- 1,500 a year, for the front of a servo motor.
- The part holds the outer ring of a 20 x 47 x 14 ball bearing so that it can neither shift nor creep.
- Datum: the ring's front face on the shaft axis; heights run forwards, in mm.
- The ring may be pressed only outside 41 diameter; inside that lies its seal.
- The bearing sits in a 47.01 bore. At height 1 this opens into a recess of 70 H9, whose floor has eight M5 threads on a 58 circle.
- Screws: low heads, 8.5 across and 3.5 high, tightened to 2.5 N m.
- A 30 diameter collar turns in the middle at up to 6,000 rpm; the gap round it is the first barrier to dust and splashes.
- The motor's centring pilot ends at height 11; screw heads included, nothing may stand beyond it.
- Axial load from the shaft: 180 N.

A ring clamped without play needs a part that touches the bearing before it touches the recess floor. The pressing rim, 41 to 46.9 mm across, stands 1.25 mm below the flange of the retainer, while the bearing lies only 1 mm deep. The 0.25 mm difference is taken up as the screws dish the plate like a spring, until its outer rim seats.

The eight screws can pull with about 8 × 2.5 / (0.2 × 0.005) = 20 kN. I choose 7075-T6 because the plate has to stay elastic while it bends. It is turned from bar and drilled 5.5 mm for the screws.

The flange is 4.75 mm thick, so the screw heads end at height 9.5, which is 1.5 mm short of the pilot's end. The bore of 30.5 mm leaves 0.25 mm round the collar. The outer face has a hollow 40 mm across and 2 mm deep.

CAD program (CadQuery, mm):

```python
"""Bearing retainer. Origin: the middle of its outer face, at height 6. Z runs back towards the bearing, against the brief's heights."""

import cadquery as cq

CLEARANCE = {4: 4.5, 5: 5.5}
FRONT_BEARING = (20, 47, 14)
FRONT_BEARING_Y = 8
RECESS_D, RECESS_Y = 70, 7
SHOULDER_D = 41
RETAINER_Y, RETAINER_GAP, RETAINER_PLAY = 2, 0.25, 0.1
RETAINER_T = RECESS_Y - RETAINER_GAP - RETAINER_Y
DISH_D, DISH_DEEP, RUNNING_GAP = 40, 2, 0.25
RETAINER_M = 5
RETAINER_PCD = 58
RETAINER_SCREWS = 8
COLLAR_D = 30

RETAINER_H = FRONT_BEARING_Y - RETAINER_Y
RETAINER_OD, RETAINER_ID, PRESS_OD = RECESS_D - RETAINER_PLAY, COLLAR_D + 2 * RUNNING_GAP, FRONT_BEARING[1] - RETAINER_PLAY
CHAMFER = 0.3

flange = cq.Workplane("XY").circle(RETAINER_OD / 2).extrude(RETAINER_T).faces(">Z").edges().chamfer(CHAMFER)
press = cq.Workplane("XY").circle(PRESS_OD / 2).extrude(RETAINER_H).faces(">Z").edges().chamfer(CHAMFER)

retainer = (
    flange.union(press)
    .faces(">Z").workplane(origin=(0, 0, 0))
    .circle(SHOULDER_D / 2).cutBlind(RETAINER_T - RETAINER_H)
    .faces("<Z").workplane(origin=(0, 0, 0))
    .circle(DISH_D / 2).cutBlind(-DISH_DEEP)
    .faces("<Z").workplane(origin=(0, 0, 0))
    .hole(RETAINER_ID)
    .faces("<Z").workplane(origin=(0, 0, 0))
    .polarArray(RETAINER_PCD / 2, 0, 360, RETAINER_SCREWS)
    .hole(CLEARANCE[RETAINER_M])
)

result = retainer
```
